Two equal bars carry a print nozzle that is set by hand, one lying level and one upright; six are needed a year. Every collar takes a 20 mm square bar and grips it by nuts in a 6.2 mm slot. The level bar passes through a collar 30 mm long at its support and another 30 mm long whose middle is 82.5 mm further out, with some room to adjust; the upright one is held over 30 mm at the top, and its lower end carries an arm 41 mm high whose foot lies 143.5 mm below the top of that upper collar. A hand pulling at the nozzle loads the outer collar with about 10 N, and the nozzle should not visibly move in the microscope.

Stock slotted extrusion already has the size and the slots, so 6063-T6 rail is sawn, milled to length, tumbled and anodised. Slots in all four faces let a collar be fixed anywhere without drilling.

One length serves both places. The level bar needs 82.5 + 30 = 112.5 mm, and the upright one 143.5. At 150 mm the first has 37.5 to adjust and the second stands 6.5 proud of its collar.

The section has about 7,400 mm⁴. With 10 N at 82.5 mm the level bar bends 10 x 82.5³/(3 x 69,000 x 7,400) = 0.004 mm. The upright one, pushed at its foot 113.5 mm below its collar, bends 0.010 mm by the same sum. Pushed along the level bar, it also tilts that bar's end, which adds 10 x 128.5² x 82.5/(69,000 x 7,400) = 0.027 mm. A pull from front to back also twists the level bar, whose slotted section is weak in torsion; how far that moves the nozzle is to be tested. With roughly 800 mm⁴ in torsion, some 10 x 128.5² x 82.5/(26,000 x 800) = 0.65 mm is to be expected. A pull along the level bar twists the upright one too, as the nozzle hangs 61 mm behind it: over the 72.5 mm between collar and arm that adds some 10 x 61² x 72.5/(26,000 x 800) = 0.13 mm.

So the bars alone miss the need. Under 10 N the nozzle moves some 0.010 + 0.027 + 0.13 = 0.17 mm along the level bar and far more from front to back, and the microscope's 4x objective, of aperture 0.10, shows about 0.003. The designer of the nozzle's holder is therefore asked for a stay from the holder to the breadboard that carries the microscope, clamped once the nozzle is set. It must grip the holder beside the nozzle so that it can't turn, and hold it with at least 3,500 N/mm both along the level bar and from front to back: 10/3,500 = 0.003 mm. A solid aluminium column 40 mm square can give that: with the holder 157 mm above the breadboard it bends 10 x 157³/(3 x 69,000 x 213,000) = 0.0009 mm, which leaves 0.002 for its twist, foot and clamp. It has room in front of the moving slide, with a passage through its foot for the camera's plug and cable. The stay doesn't touch the bars, so they keep their section and length; without it the need stays missed. The ends stay plain, as nothing is screwed into them.

The model, in build123d:

```python
"""Head rail."""

from build123d import *

CORE = {2: 1.6, 2.5: 2.05, 3: 2.5, 4: 3.3, 5: 4.2, 6: 5}
HEAD_RAIL, HEAD_RAIL_L = 20, 150
HEAD_SECTION = dict(size=HEAD_RAIL, corner=1, mouth=6.2, lip=1.8, room=11, wall=1.6, floor=6.1, hole=CORE[5])
CUT = Mode.SUBTRACT


def slotted_section(size, corner, mouth, lip, room, wall, floor, hole):
    """A square extrusion with a T-slot in each face."""
    face = size / 2
    root = room / 2 - (floor - lip - wall)
    side = [(mouth / 2, face), (mouth / 2, face - lip), (room / 2, face - lip), (room / 2, face - lip - wall), (root, face - floor)]
    with BuildSketch() as section:
        RectangleRounded(size, size, corner)
        with PolarLocations(0, 4):
            Polygon(*reversed(side), *[(-x, y) for x, y in side], align=None, mode=CUT)
        Circle(hole / 2, mode=CUT)
    return section.sketch


with BuildPart() as part:
    extrude(slotted_section(**HEAD_SECTION), HEAD_RAIL_L)

result = part.part
```
